Each side wheel of a pool robot turns on a fixed pin that stands out of a plastic wall. Measured outward from that wall:

- Socket in the wall, 12 mm deep, 11.8 mm wide near its mouth and 11.56 at the bottom. A boss stands in its middle and ends at +2, 7.5 mm thick at the socket's bottom and 7.26 at its end, bored for a 3.5 mm thread-forming screw.
- ASA wheel hub from 0.4 to 16.3, bore 12.1 mm at the wall and 12.4 outside. The pin must also keep the wheel on.
- Room for a head: 18 mm across, out to about 23.
- Load: 300 N across the pin, 14.5 mm from the wall.
- Runs wet in chlorinated water with some sand, never greased.

We need 200,000 a year.

Acetal runs on hard plastic with water alone and doesn't rust, and it can be moulded with the head in one piece.

The socket should carry the bending and the screw should only keep the pin in. The shank therefore fills the socket to 0.2 mm from its bottom, with the same slight taper. It is hollow, to pass over the boss, with a wall of about 2 mm. Where the socket starts to support it, 300 N × 15 mm / 130 mm³ gives 35 MPa, against about 60 at yield.

A web of 2.6 mm crosses the bore at the end of the boss, and the screw draws it down there. Outside the web the pin is hollow again, which keeps the walls even and hides the screw's head.

The head is 15.6 mm across, 2 thick, and begins at 16.6. That leaves the hub free to float. The mould parts under the head, so there is no flash on the running face.

The part in build123d (millimetres):

```python
"""Wheel pin."""

import functools
from build123d import *

BIG_CLEAR_D = 3.8
SOCKET_DEPTH = 12
STUB_D, STUB_END = 7.5, 2  # the screw boss in that socket ends so far outside the wall
WHEEL_PIN_D, WHEEL_PIN_HEAD, WHEEL_PIN_WEB = 12, 16.6, STUB_END + 2.6


@functools.cache
def make_wheel_pin():
    """A hollow headed pin that the wheel runs on. Its shank sits in the wall's socket, and a screw draws its web onto the boss there."""
    r, bore, foot, top = WHEEL_PIN_D / 2, STUB_D / 2 + 0.1, 0.2 - SOCKET_DEPTH, WHEEL_PIN_HEAD + 2
    with BuildPart() as pin:
        with BuildSketch(Plane.XZ):
            Polygon((bore + 0.4, foot), (r - 0.6, foot), (r - 0.26, foot + 0.4), (r, WHEEL_PIN_HEAD), (r + 1.8, WHEEL_PIN_HEAD), (r + 1.8, top), (3.7, top),
                    (3.55, WHEEL_PIN_WEB), (BIG_CLEAR_D / 2, WHEEL_PIN_WEB), (BIG_CLEAR_D / 2, STUB_END), (bore - 0.13, STUB_END), (bore, foot + 0.4), align=None)
        revolve(axis=Axis.Z)
    return pin.part


result = make_wheel_pin()
```
